- The turning shell of a drone motor. It links magnets, shaft and propeller.
- Datum: its flat top face, on the rotor axis. The propeller's hub sits there, held by four M3 screws on a 20 mm square.
- A magnet ring, 70 mm outside, 17 mm high and 85 g, is bonded inside, its top 6.5 mm below the datum.
- A 10 mm shaft is pressed in from above. A spring on the upper bearing presses up against the bell 6.2 mm below the datum, inside 13.4 mm diameter.
- Still parts: coils up to 5.5 mm below the datum, from 22 to 30 mm radius; a tower of 13 mm radius up to 7 mm; the pod's rim at 27 mm, 75 mm across.
- The bell must draw cooling air through the coils and out above that rim. Half the motors turn each way.
- 6,000 rpm, 108 N of lift, 3.2 N m.
- Outdoors, -20 to 50 °C; 6,000 a year.

Lift, torque and spin all pass through one cup, so I forge it in 6061-T6. Forging also gives me the fan for nothing: twelve vanes under the roof, straight, so that one bell serves both directions. They end 0.8 mm above the coils.

The cup is 75 mm outside, with a 2.5 mm wall round the magnets. At 6,000 rpm the ring pulls with 0.085 × 628² × 0.033 / 2π = 176 N across that wall. Even alone, the wall would see only 4 MPa from it. The skirt ends 25 mm below the top, which leaves a 2 mm gap for the air.

The roof is 2.2 mm thick and grows to 5.5 mm in the middle, where the hub's screws find their thread. A small spigot there meets the spring and gives the shaft 5.9 mm of seat under the bore's chamfer.

The outside is turned first. Then ring seat and shaft bore are cut in one chucking, so that the magnets run true.

The model, in CadQuery:

```python
"""Motor bell. A cup for the magnet ring, with a boss for the shaft and the hub's screws, and a fan under its roof. The datum, its flat top face, is at z = 39."""

import cadquery as cq

POD_D = 75
TOWER_TOP = 32
BEARING = (10, 22, 6)  # 6900 with C3 clearance
PRELOAD_GAP = 0.8  # for a wave spring, 1.6 high when free, that takes up the stack's tolerance and preloads both bearings through their balls: nothing stands between the inner rings
RING_D = 70
RING_Z = (15.5, 32.5)
BELL_Z, BELL_TOP, BELL_ROOF, BELL_BOSS, BELL_BOSS_R, BELL_CHAMFER = 14, 39, 36.8, 33.5, 17, 1.5
VANES = 12
VANE_W = 2.6
VANE_Z = 34.3
HUB_SQUARE = 20

HUB_SCREWS = [(x * HUB_SQUARE / 2, y * HUB_SQUARE / 2) for x in (-1, 1) for y in (-1, 1)]
BELL_SPIGOT = TOWER_TOP + PRELOAD_GAP
BELL_RECESS = [(RING_D / 2 - 2.5, RING_Z[1]), (RING_D / 2 - 3, BELL_ROOF), (BELL_BOSS_R + 2, BELL_ROOF), (BELL_BOSS_R, BELL_BOSS), (7.5, BELL_BOSS), (6.8, BELL_SPIGOT)]  # left as forged


def fan_vanes():
    """Straight, so that one bell serves both directions."""
    inner, outer = BELL_BOSS_R - 1, RING_D / 2 - 1.5
    root = BELL_ROOF + 0.5
    return (
        cq.Workplane(cq.Plane(origin=(0, 0, root), xDir=(1, 0, 0), normal=(0, 0, -1)))
        .polarArray((inner + outer) / 2, 0, 360, VANES)
        .rect(outer - inner, VANE_W + 0.6)
        .extrude(root - VANE_Z, taper=7)
    )


r, shaft = POD_D / 2, BEARING[0] / 2
profile = [
    (shaft + 0.3, BELL_TOP),
    (r - BELL_CHAMFER, BELL_TOP),
    (r, BELL_TOP - BELL_CHAMFER),
    (r, BELL_Z),
    (RING_D / 2 + 0.4, BELL_Z),
    (RING_D / 2, BELL_Z + 0.4),
    (RING_D / 2, RING_Z[1]),
    *BELL_RECESS,
    (shaft, BELL_SPIGOT),
    (shaft, BELL_TOP - 0.3),
]

# the recess is rounded at the foot of the boss and at both ends of the roof
rounded = cq.selectors.BoxSelector(
    (BELL_BOSS_R - 0.1, BELL_BOSS - 0.1, -1), (RING_D / 2 - 2.9, BELL_ROOF + 0.1, 1)
)
section = cq.Sketch().polygon([*profile, profile[0]]).vertices(rounded).fillet(2).reset()

bell = cq.Workplane("XZ").placeSketch(section).revolve(360, (0, 0, 0), (0, 1, 0))
bell = bell.union(fan_vanes())

screw_holes = (
    cq.Workplane("XY", origin=(0, 0, BELL_BOSS))
    .pushPoints(HUB_SCREWS)
    .circle(3 / 2)
    .extrude(BELL_TOP - BELL_BOSS)
)
bell = bell.cut(screw_holes)

result = bell
```
